Two plastic switch enclosures sit on the outside of a chip conveyor's trough. Each needs a mount that also earths the trough.
- The wall is 3 mm steel, holds back splashing coolant and must not be pierced.
- Datum: the middle of the enclosure's flat floor, which is 4 mm thick. The smaller enclosure's floor is 66 mm wide and 118 mm high; the mount stays hidden behind it.
- Two M4 × 12 screws hold the floor, 42 mm above and below the middle. Each has an O-ring of 4 × 2 mm under the floor.
- Two earth cores end 12 mm to each side, 46 mm above the middle. Each lug is clamped on a brass spacer, 8 mm in diameter and 8 mm long, by an M5 × 16 screw with 1.4 mm of lug and washer under its head. The spacer touches the mount through an 8.5 mm hole in the floor, sealed by an 8 × 2 mm O-ring.
- IP55. An operator presses the buttons with about 20 N.
- 600 a year.

A 3 mm wall is too thin for these threads and may not be drilled, so the threads go into a block welded onto it: 45 × 112 × 10 mm, sawn from S235 flat bar. It fits behind both enclosures.

Thickness follows from the screws. The M4 screws enter 8 mm and the M5 screws end 8.2 mm below the face, so 10 mm keeps both off the wall.

Each hole has a seat 1.6 mm deep. A 2 mm O-ring is squeezed there by 0.4 mm when the floor is pulled flat, which seals the floor's holes from the front. The threads run right through the block, so it must be welded to the wall all round; otherwise coolant could creep behind it and along the threads into the enclosure. The seats are 9 mm wide for the screws and 13 mm for the earth spacers.

The spacers stand on the bare bottom of their seats and rise 6.4 mm, through the 4 mm floor. The earth screws therefore clamp metal on metal, and the plastic can creep without loosening them. All seats and threads are cut in one set-up.

The part in CadQuery (millimetres):

```python
"""Switch pad. Carries a switch enclosure; an O-ring seals each hole in the enclosure's floor.

The origin is the middle of the back, which is welded to the wall. Y points up, and the enclosure's floor lies on Z = 10.
"""

import cadquery as cq

PAD_SIZE, PAD, PAD_SCREWS, PAD_THREAD, EARTH_THREAD = (45, 112), 10, [(0, -42), (0, 42)], 4, 5
SCREW_SEAT = 9
EARTH_SEAT = 13
SEAT_DEPTH = 1.6
EARTH_POSTS = [(-12, 46), (12, 46)]

result = (
    cq.Workplane("XY")
    .box(*PAD_SIZE, PAD, centered=(True, True, False))
    .faces(">Z")
    .workplane(origin=(0, 0, PAD))
    .pushPoints(PAD_SCREWS)
    .cboreHole(PAD_THREAD, SCREW_SEAT, SEAT_DEPTH)
    .pushPoints(EARTH_POSTS)
    .cboreHole(EARTH_THREAD, EARTH_SEAT, SEAT_DEPTH)
)
```
